A robot's drive wheel loads its axle with 130 N, 78 mm outboard of the gearhead's flange, and this housing must carry that load so that the gearhead doesn't. Measured from that flange along the axle, it takes two 15 × 32 × 9 mm bearings beginning at 24 and 45 mm; the gearhead has a 32 mm pilot 2 mm long and four M4 screws on a 41 mm square; a separate sleeve fills the bore from that pilot to the inner bearing; and the carrier plate above, whose underside is 27 mm over the axle, has four M6 screws 18 mm to either side, at 17 and 43 mm, which reach 8 mm below it. The wheel's hub begins at 60 mm, with a 20 mm boss that reaches in to the outer bearing, the slot around the housing is 62 mm wide, and 40 housings are needed a year for dry indoor use.

With bearing centres at 28.5 and 49.5 mm, the wheel puts 130 × 49.5/21 = 306 N on the outer bearing and 176 N on the inner one. The two seats must therefore be in line, and in line with the gearhead too. I bore all three as one 32 mm hole, 54 mm deep, from the gearhead's side. A lip 2 mm thick with a 28 mm opening remains at the far end and stops the outer bearing. Inward, the sleeve holds the inner one off the gearhead's pilot.

The body is milled from 6061-T6, 52 mm wide and 56 mm long. That leaves 10 mm of wall beside the bore, 5 mm to the slot on each side and 4 mm to the hub. The top is flat and bears on the carrier plate. Its M6 threads are 12 mm deep and stand beside the bore instead of over it. The screws fill 8 mm of them, 1.3 diameters. That is ample: the wheel's load tips the block about its outer end and pulls on each inner screw with 130 × 22/(2 × 39) = 37 N at most. The M4 threads for the gearhead are 8 mm deep.

The part in CadQuery (millimetres):

```python
"""Wheel block. Hangs under the carrier plate, here called the rocker. The axle lies along z, from the gearhead's flange; +x is up. One bore takes both bearings and the gearhead's pilot."""

import math
import cadquery as cq

PITCH_OF = {2: 0.4, 2.5: 0.45, 3: 0.5, 4: 0.7, 5: 0.8, 6: 1, 8: 1.25}
LEAD = 0.5  # lead-in chamfer
BEARINGS = {"695": (5, 13, 4), "688": (8, 16, 5), "6901": (12, 24, 6), "6002": (15, 32, 9), "6703": (17, 23, 4), "6705": (25, 32, 4), "6806": (30, 42, 7), "6807": (35, 47, 7)}
PRESSED_OUTSIDE = ("688", "6807")  # a bearing is pressed by one ring only, and so keeps its play: these by the outer, the others by the inner
SEATS = {number: d - (0.02 if d > 30 else 0.01) if number in PRESSED_OUTSIDE else d + 0.01 for number, (_, d, _) in BEARINGS.items()}  # M7 to N7, or H7
WHEEL_D = 150
AXLE_Z = WHEEL_D / 2
HOUSING_L = 56
HOUSING_W = 52
AXLE_BEARINGS = (24, 45)
AXLE_CLAMP = AXLE_BEARINGS[1] + BEARINGS["6002"][2]  # here the wheel bears on the outer bearing
GEARHEAD_BOLTS, HOUSING_BOLTS, HOUSING_BOLTS_AT = 41, (26, 36), 30
CASTOR_H = 72
CASTOR_SPACER = 30
ROCKER_Z = CASTOR_H + CASTOR_SPACER


def tapped(points, m, depth):
    """Blind threads from the face; a negative depth runs against the plane's normal."""
    thread = points.circle(m / 2).extrude(depth)
    drill = points.circle((m - PITCH_OF[m]) / 2).extrude(depth + math.copysign(3 * PITCH_OF[m], depth))
    return thread.union(drill)


top, half = ROCKER_Z - AXLE_Z, HOUSING_W / 2
seat_r = SEATS["6002"] / 2

# A bore that fits, with a lead-in at its face.
seat = (
    cq.Workplane("XZ")
    .polyline([(0, 0), (seat_r + LEAD, 0), (seat_r, LEAD), (seat_r, AXLE_CLAMP), (0, AXLE_CLAMP)])
    .close()
    .revolve(360, (0, 0, 0), (0, 1, 0))
)

gearhead_bolts = cq.Workplane("XY").rarray(GEARHEAD_BOLTS, GEARHEAD_BOLTS, 2, 2)
housing_bolts = cq.Workplane("YZ", origin=(top, 0, HOUSING_BOLTS_AT)).rarray(HOUSING_BOLTS[1], HOUSING_BOLTS[0], 2, 2)

result = (
    cq.Workplane("XY")
    .moveTo((top - half) / 2, 0)
    .rect(top + half, HOUSING_W)
    .extrude(HOUSING_L)
    .edges("|Z and <X")
    .fillet(3)
    .cut(cq.Workplane("XY").circle(BEARINGS["6002"][1] / 2 - 2).extrude(HOUSING_L))
    .cut(seat)
    .cut(tapped(gearhead_bolts, 4, 8))
    .cut(tapped(housing_bolts, 6, -12))
)
```
